An aileron turns on a loose 2 mm wire that is pushed in from the tip, and this part, inside the aileron's tip, stops the wire and keeps it from working out. The wire has a head 3 mm in diameter and 1.2 mm thick, and behind it comes an M4 x 4 mm grub screw in a threaded insert of 5 mm outside diameter and 6 mm length. Round the wire's axis the aileron's nose has an outside radius of 7.5 mm, its 1 mm skins taper toward a trailing edge 53 mm behind, and the first hinge slot is 31 mm in from the part's outer face; the 18 g wire pulls with under 1 N in a 4.3 g gust, and 400 blocks are needed a year.

The block has to fill a tapering, round-nosed space and hold a metal insert. PA12 printed from powder gives that outline directly, and the insert can be melted into it.

A bore 6 mm deep takes the insert. At 5 mm wide, the insert's own outside diameter, it would leave the knurls no nylon to melt into, and the grub screw, tightened against the wire's head, would push the insert out. The bore is therefore 4.6 mm wide, and the knurls sink 0.2 mm into its wall. From its floor a 2.3 mm bore runs on through the block for the wire. The wire's 3 mm head can't enter it and rests on the floor. Head and grub screw together are 5.2 mm long, so the screw ends 0.8 mm below the face.

The block is 12 mm deep, half for the insert and half to guide the wire. It follows the inside of the skins with 0.15 mm for glue and reaches 8 mm behind the axis. About 3.8 mm of nylon remains round the insert at the nose.

The part in FreeCAD (millimetres):

```python
"""Aileron tip block."""

import math

import FreeCAD as App
import Part
from FreeCAD import Vector

TAIL_WALL = 1.0
GLUE = 0.15  # bond line between a skin and what it is laid on
AILERON = {"radius": (11.5, 7.5), "chord": (68, 53), "ends": ((1.1, 0), (770, 0))}
FLAP_EDGE = 2.8
WIRE_D = 2
TIP_BLOCK = 12
INSERT_LENGTH = 6
INSERT_HOLE_D = 4.6  # the insert, 5 over its knurls, is melted into it


def sin(degrees):
    return math.sin(math.radians(degrees))


def cos(degrees):
    return math.cos(math.radians(degrees))


def mix(a, b, share):
    return a + (b - a) * share


def flap_size(surface, x):
    """Nose radius, chord and flank angle of a control surface at x."""
    share = (x - surface["ends"][0][0]) / (surface["ends"][1][0] - surface["ends"][0][0])
    r, chord = mix(*surface["radius"], share), mix(*surface["chord"], share)
    return r, chord, math.degrees(math.asin(r / math.hypot(chord, FLAP_EDGE / 2)) - math.atan2(FLAP_EDGE / 2, chord))


def flap_half(surface, x, y, inset=0.0):
    """Its half thickness, y behind the hinge."""
    r, _, flank = flap_size(surface, x)
    return (r - inset - y * sin(flank)) / cos(flank)


def flap_section(surface, x, inset=0.0, length=None):
    """A round nose about the hinge and two straight flanks."""
    r, chord, flank = flap_size(surface, x)
    end = length or chord + (1 if inset else 2.5)
    half = flap_half(surface, x, end, inset)
    touch = Vector(0, (r - inset) * sin(flank), (r - inset) * cos(flank))
    touch_low = Vector(0, touch.y, -touch.z)
    nose = Part.Arc(touch, Vector(0, inset - r, 0), touch_low).toShape()
    flanks = Part.makePolygon([touch_low, Vector(0, end, -half), Vector(0, end, half), touch])
    return Part.Face(Part.Wire([nose] + flanks.Edges))


def rod(d, start, end):
    """A cylinder on the x axis."""
    return Part.makeCylinder(d / 2, abs(end - start), Vector(min(start, end), 0, 0), Vector(1, 0, 0))


surface = AILERON

block = flap_section(surface, surface["ends"][1][0], TAIL_WALL + GLUE, 8).extrude(Vector(-TIP_BLOCK, 0, 0))
block = block.cut(rod(INSERT_HOLE_D, -INSERT_LENGTH, 0))
block = block.cut(rod(WIRE_D + 0.3, -TIP_BLOCK, 0))

result = block
Part.show(result)
```
